A lifting table for 500 kg rests on a welded frame with a guide post at each corner. This beam joins the two posts of one side and supports the table plate.

Datum: the beam's middle, on the line through the post centres, at the plate's underside.

- Post blocks: 50 square and 50 high, centres at ±170 along the beam.
- Two cross beams, 50 high, butt against the inner side at a line 19 inboard. Each covers 45 to 83 from the middle.
- The plate has blind M6 threads at ±110, 2.5 outboard of the datum line. Its top must stay unbroken, so the screws go in from below.
- Each post can bend its end of the beam with 0.36 kN m when the load sits on one edge.
- Nothing may hang below the blocks.
- Dry halls. 400 a year.

Screws from below and flat faces for three neighbours point to an open section. A closed tube would hide the screw heads. I use S235 channel, 50 × 38 × 5 mm, sawn to 290 mm so that it fits between the post blocks. It is welded into the frame and coated with it.

Its back faces inward and gives the cross beams a flat face. Its height matches the blocks, so the plate lies level.

At ±110 mm the upper flange has a 6.6 mm hole for the M6 screw. The lower flange has a 14 mm hole on the same line, which passes the screw and its driver. The head then clamps only the 5 mm upper flange. Rolled channel of this size has flanges about 7 mm thick that taper on the inside, where the program draws them flat and 5 mm thick. So before welding, each screw's seat must be spot-faced through the 14 mm hole with an 11 mm counterbore, until 5 mm of the upper flange is left. The thicker flanges only add to the section modulus below.

Those holes make the weakest section. About 6,200 mm³ of section modulus remains, so 0.36 kN m gives 58 MPa.

The part in CadQuery (millimetres):

```python
"""Side channel, along x. Its back is y = 0, its underside is z = 0 and +y points outboard, so the brief's datum lies at (0, 19, 50)."""

import cadquery as cq

SIDES = (-1, 1)  # left, right
CLEAR = {3: 3.4, 4: 4.5, 5: 5.5, 6: 6.6, 8: 9, 10: 11, 12: 13.5}  # ISO 273 clearance holes
POST_X = 170
CHANNEL_H, CHANNEL_W, CHANNEL_T = 50, 38, 5
POST_BLOCK_W = 50
SIDE_SCREW_X = 110
DRIVER_HOLE = 14
FLANGE_LINE = (CHANNEL_W + CHANNEL_T) / 2  # screws in a channel's flange, from its back


def rod(d, z0, z1, places=((0, 0),)):
    """Cylinders along z."""
    return cq.Workplane("XY", origin=(0, 0, z0)).pushPoints(places).circle(d / 2).extrude(z1 - z0)


length = 2 * POST_X - POST_BLOCK_W
screws = SIDE_SCREW_X
places = [(s * screws, FLANGE_LINE) for s in SIDES]

beam = (
    cq.Workplane("YZ")
    .polyline(
        [
            (0, 0),
            (CHANNEL_W, 0),
            (CHANNEL_W, CHANNEL_T),
            (CHANNEL_T, CHANNEL_T),
            (CHANNEL_T, CHANNEL_H - CHANNEL_T),
            (CHANNEL_W, CHANNEL_H - CHANNEL_T),
            (CHANNEL_W, CHANNEL_H),
            (0, CHANNEL_H),
        ]
    )
    .close()
    .extrude(length / 2, both=True)
    .cut(rod(CLEAR[6], 0, CHANNEL_H, places))
    .cut(rod(DRIVER_HOLE, 0, CHANNEL_T, places))
)

result = beam
```
